- Holds the two bearings of a twin track wheel in a steel plate. Datum: the plate's middle plane.
- Plate: 20 mm thick, with a bored 42 mm hole.
- Bearings: two sealed 6202, 15 × 35 × 11, with a 26 mm spacer between their inner rings.
- Wheel discs run on both sides, their inner faces 25 mm from the datum. They must not rub.
- Worst load: 1,500 N on one disc's tread, 40 mm from the datum.
- Mud, shocks.
- Needed: 240 a year.

Bearing spread is what this part is for. At 48 mm long it ends 1 mm short of each disc and puts the bearings' middles 37 mm apart. The nearer one then carries 1,500 × (40 + 18.5) / 37 = 2.4 kN, against a static rating of 3.7.

It is turned from C45 bar. The outside is 42.05 mm over the plate's thickness, a press fit with 0.05 mm of grip. The end that enters first is 0.6 mm smaller, so it slides through. A 46 mm collar stops the hub against the plate.

Each end has a 34.98 mm seat, 11 mm deep, with a lead-in chamfer. Between them a 30 mm bore leaves shoulders 26 mm apart, the spacer's length. The thinnest wall, round the bearing on the plain end, is 3.2 mm.

CAD program (CadQuery, mm):

```python
"""Wheel hub."""

import cadquery as cq

LEAD = 0.5  # lead-in chamfers
PLATE_T = 20
WHEEL_BEARING = (15, 35, 11)
HUB_D, HUB_COLLAR, HUB_L = 42, 46, 48  # bearings 37 apart: 1500 N on one tread puts 2.4 kN on the nearer, of 3.7 rated

SPACER_L = HUB_L - 2 * WHEEL_BEARING[2]
SEAT_D, SEAT_LIP = WHEEL_BEARING[1] - 0.02, WHEEL_BEARING[1] - 5  # 35 N7


def hub_section():
    """Pressed into its plate from outside, up to the collar."""
    end, fit, seat, lip = HUB_L / 2, HUB_D / 2 + 0.025, SEAT_D / 2, SEAT_LIP / 2
    bore = [(seat + LEAD, end), (seat, end - LEAD), (seat, SPACER_L / 2), (lip, SPACER_L / 2)]
    return [
        (fit - 0.3, -end),
        (fit - 0.3, -PLATE_T / 2 - 1),
        (fit, -PLATE_T / 2),
        (fit, PLATE_T / 2),
        (HUB_COLLAR / 2, PLATE_T / 2),
        (HUB_COLLAR / 2, end),
        *bore,
        *[(r, -z) for r, z in bore[::-1]],
    ]


section = hub_section()

result = cq.Workplane("XZ").polyline(section).close().revolve(360, (0, 0), (0, 1))
```
